Please design the holder for the three AA cells in a toy robot's head; we need 200,000 a year. Datum: the plane under the cells is z = 0, x = 0 is the robot's middle, y runs backward from the ears' axis.

- Cells: 14.3 × 50.3 mm, side by side along y, head to tail, lifted out from above.
- Contacts: 0.38 mm strip, 10.4 mm high. Two singles 7.9 mm wide, 8.7 mm over the barbs on their edges; two bridges 22.8 mm wide, 23.6 mm over the barbs. Each has a 3.2 mm tag to be folded underneath. Springs take 4.15 mm at each minus pole; a 0.55 mm dimple meets each plus pole.
- Body shells close from both sides. Each has a groove from y = −10 to 24, 1.5 mm high at x = ±35.7, centred 0.6 mm below z = 0.
- The battery cover rests at y = 36.6, z = 13.8. Its 2.3 mm tapping screw reaches 8.6 mm below that, with thread on the last 4.3 mm only. It must come free of the tray and stay in the cover.

The tray has to hold cells and contacts, sit between two closing shells and release a captive screw. One ABS moulding does all three, drawn straight up and down.

The bay is 55.8 mm long: cell, spring, dimple and two strips. It is 44.7 mm wide, 14.9 mm a cell. Its walls are 1.3 mm thick and 10.8 mm high, so 3.5 mm of each cell stands clear for the fingers. Low ribs keep each cell in its lane; neighbours can still touch, but only jacket to jacket.

Rails at both ends form slots that narrow toward the floor, so the contacts' barbs bite as they are pushed home. Holes in the floor let the tags through to be folded.

Flat wings, 34 mm long and 1.3 mm thick, slide into the shells' grooves, so the tray needs no screws of its own.

Behind the bay stands a boss for the cover's screw. Its first 4.3 mm is bored 2.45 mm wide, and only below that is the pilot. Once unscrewed, the 4.3 mm thread turns idle in the wide part and lifts out with the cover.

CAD program (build123d, mm):

```python
"""Battery tray. A bay for three AA cells (IEC LR6), with wings that the body shells grip and the boss for the hatch's screw.

The program keeps the robot's own heights: the plane under the cells, z = 0 in the brief, lies at z = 145.7 here."""

import math
from build123d import *

PILOT = 1.85
CLEAR = 2.5
BOSS_D = 4.7
FLOOR = 1.4
CAPTIVE_L = 10
CAPTIVE_THREAD = 4.3
HATCH_SCREW_Y = 36.6
HATCH_SEAT_Z = 159.5
AA_L = 50.3
AA_PITCH = 14.9
TRAY_Y, TRAY_Z, TRAY_H, TRAY_WALL, TRAY_WING = -23.8, 145.7, 10.8, 1.3, (-10, 24, 35.7)  # inside of its front wall and floor
CONTACT_T = 0.38
CONTACT_W = 8.6  # nominal width of a single contact's slot
TAG_W = 3.2
CELL_SPRING_L = 4.15
DIMPLE_H = 0.55
CUT = Mode.SUBTRACT


def slope(degrees):
    return math.tan(math.radians(degrees))


def grown(points, by):
    """A polygon with each side moved outward."""
    sides = list(zip(points, points[1:] + points[:1]))
    way = math.copysign(1, sum(a[0] * b[1] - b[0] * a[1] for a, b in sides))
    normals = [Vector(b[1] - a[1], a[0] - b[0]).normalized() * way for a, b in sides]
    moves = [(m + n) * (by / (1 + m.dot(n))) for m, n in zip(normals[-1:] + normals, normals)]
    return [(x + move.X, y + move.Y) for (x, y), move in zip(points, moves)]


def prism(points, root, tip, plane=Plane.XY, draft=0.6):
    """A polygon at height tip, which grows by its draft toward root."""
    low = [plane.from_local_coords((*p, root)) for p in grown(points, abs(tip - root) * slope(draft))]
    high = [plane.from_local_coords((*p, tip)) for p in points]
    walls = [[low[k - 1], low[k], high[k], high[k - 1]] for k in range(len(points))]
    return Solid(Shell([Face(Wire.make_polygon(corners)) for corners in (low, high, *walls)])).fix()


def slab(x0, x1, y0, y1, root, tip, plane=Plane.XY, draft=0.6):
    """A rib, pad or pocket: a rectangle at height tip, which grows by its draft toward root."""
    return prism([(x0, y0), (x1, y0), (x1, y1), (x0, y1)], root, tip, plane, draft)


def peg(d, root, tip, at=(0, 0), plane=Plane.XY, draft=0.6):
    """A boss or a cored hole: d across at height tip, and wider by its draft toward root."""
    base = Plane(plane.from_local_coords((*at, root)), x_dir=plane.x_dir, z_dir=plane.z_dir * math.copysign(1, tip - root))
    h = abs(tip - root)
    return Solid.make_cone(d / 2 + h * slope(draft), d / 2, h, base) if draft else Solid.make_cylinder(d / 2, h, base)


def pilot(mouth, floor, at=(0, 0), plane=Plane.XY):
    """The tapered hole in which a screw cuts its thread."""
    return peg(PILOT - 2 * abs(floor - mouth) * slope(0.55), mouth, floor, at, plane, 0.55)


def captive_bore(mouth, way, at):
    """For a cover's screw: the thread comes out of the pilot into a wider bore before it reaches the cover, and turns idle there."""
    idle = mouth + way * (CAPTIVE_L - CAPTIVE_THREAD - FLOOR)
    return [peg(CLEAR - 0.05, mouth, idle, at, draft=0.55), pilot(idle, idle + way * (CAPTIVE_THREAD + 0.8), at)]


BAY_L = AA_L + CELL_SPRING_L + DIMPLE_H + 2 * CONTACT_T


def contact_seats(pitch, count):
    """For each contact of a bay: its middle across the bay, its width, and the end (0 or 1) where it stands. The cells lie head to tail."""
    xs = [(k - (count - 1) / 2) * pitch for k in range(count)]
    bridges = [((a + b) / 2, pitch + CONTACT_W, (k + count) % 2) for k, (a, b) in enumerate(zip(xs, xs[1:]))]
    return bridges + [(xs[0], CONTACT_W, (count + 1) % 2), (xs[-1], CONTACT_W, 1)]


def contact_rails(pitch, count, y0, y1, floor, top):
    """The rails at both ends of a cell bay, and the slots in them into which the contacts are wedged."""
    rails, slots = [], []
    for x, w, end in contact_seats(pitch, count):
        wall, way = (y1, -1) if end else (y0, 1)
        for side in (1, -1):
            rails.append(slab(x + side * (w / 2 - 0.9), x + side * (w / 2 + 1.1), wall - way, wall + way * (CONTACT_T + 0.95), floor, top))
        slots.append(slab(x - w / 2 + 0.02, x + w / 2 - 0.02, wall, wall + way * (CONTACT_T + 0.02), top + (top - floor) / 10, floor, draft=0.55))
    return rails, slots


def tag_holes(pitch, count, y0, y1, floor, under):
    """Where the contacts' tags pass through a bay's floor."""
    ends = [(x, y1 if end else y0, -1 if end else 1) for x, _, end in contact_seats(pitch, count)]
    return [slab(x - TAG_W / 2 - 0.3, x + TAG_W / 2 + 0.3, wall, wall + way * 1.2, floor + (floor - under), under - (floor - under), draft=0) for x, wall, way in ends]


half, y0, y1, top, under = 1.5 * AA_PITCH, TRAY_Y, TRAY_Y + BAY_L, TRAY_Z + TRAY_H, TRAY_Z - TRAY_WALL
wing_y0, wing_y1, wing_x = TRAY_WING
rails, slots = contact_rails(AA_PITCH, 3, y0, y1, TRAY_Z, top)
with BuildPart() as tray:
    add(slab(-half - TRAY_WALL, half + TRAY_WALL, y0 - TRAY_WALL, y1 + TRAY_WALL, under, top))
    add(slab(-wing_x, wing_x, wing_y0, wing_y1, under, TRAY_Z, draft=0))
    add([peg(BOSS_D + 0.3, under, HATCH_SEAT_Z, (0, HATCH_SCREW_Y)), slab(-1.5, 1.5, y1 + 0.5, HATCH_SCREW_Y, under, top)])
    add(slab(-half, half, y0, y1, top + 1, TRAY_Z, draft=0.55), mode=CUT)
    add(rails)
    add([slab(x - 0.5, x + 0.5, y0 + 8, y1 - 8, TRAY_Z, TRAY_Z + 3.5, draft=3) for x in (AA_PITCH / 2, -AA_PITCH / 2)])
    add(slots + tag_holes(AA_PITCH, 3, y0, y1, TRAY_Z, under) + [*captive_bore(HATCH_SEAT_Z, -1, (0, HATCH_SCREW_Y)), peg(2.4, under, HATCH_SEAT_Z - CAPTIVE_L - 0.6, (0, HATCH_SCREW_Y))], mode=CUT)

result = tray.part
```
